Design the piece that keeps a 2.6 kg battery down in the control box of a crane-hung lifter.

Datum: centre of the battery's top face; x across its 65 mm width, y along its 151 mm length.
- Two M6 screws stand at x = ±44, y = 0. Spacers 12 mm in diameter round them end 4 mm above the battery.
- A foam pad, 60 x 18 x 6 mm, lies between this piece and the battery and is squeezed to 4 mm.
- Terminals rise 6 mm at x = ±22, y = 62 and must stay clear.
- The lid is 18 mm above the battery.
- Allow for a jolt of 3 g, or 76 N upwards, through the pad.
- The owner's fitter removes it to change the battery.
- 300 are needed each year.

A bar across the middle reaches both screws and stays well away from the terminals. The question is stiffness: the jolt bends it with 38 N x (44 - 15) mm = 1.1 N m. A flat 25 x 1.5 mm strip would see about 117 MPa and spring upwards.

Folding both long edges up to 9 mm makes a channel and brings the stress down to about 18 MPa. The flat web faces the battery, so the foam pad sticks to it. The channel's top ends 13 mm above the battery, under the lid.

It is 108 mm long, which leaves 10 mm beyond each screw centre, and 25 mm wide to take the 18 mm pad. The screw holes are 7 mm.

DC01 sheet, laser-cut and folded, needs no tool of its own. It is zinc plated, since it will be handled and unscrewed.

CAD program (build123d, mm):

```python
"""Battery clamp. z = 0 is the underside of its web, 4 mm above the battery's top face."""

from build123d import *

SHEET, BEND_R = 1.5, 1.5
FOLD = SHEET + BEND_R
M6_HOLE = 7
CLAMP, CLAMP_SCREW_X = (108, 25, 9), 44


def folded(plane, *corners):
    """The section of a folded sheet from the corners of its outer face; it turns left at each."""
    outer = [Vector(c) for c in corners]
    left = [Vector(0, 0, 1).cross((b - a).normalized()) for a, b in zip(outer, outer[1:])]
    inner = [p + (a + b) * SHEET / (1 + a.dot(b)) for p, a, b in zip(outer, left[:1] + left, left + left[-1:])]
    with BuildSketch(plane) as section:
        Polygon(*outer, *inner[::-1], align=None)
        for points, radius in ((outer, FOLD), (inner, BEND_R)):
            fillet([v for v in section.vertices() if any((Vector(v) - p).length < 1e-6 for p in points[1:-1])], radius)
    return section.sketch


length, width, height = CLAMP
with BuildPart() as clamp:
    extrude(folded(Plane.YZ, (-width / 2, height), (-width / 2, 0), (width / 2, 0), (width / 2, height)), length / 2, both=True)
    with GridLocations(2 * CLAMP_SCREW_X, 0, 2, 1):
        Hole(M6_HOLE / 2)

result = clamp.part
```
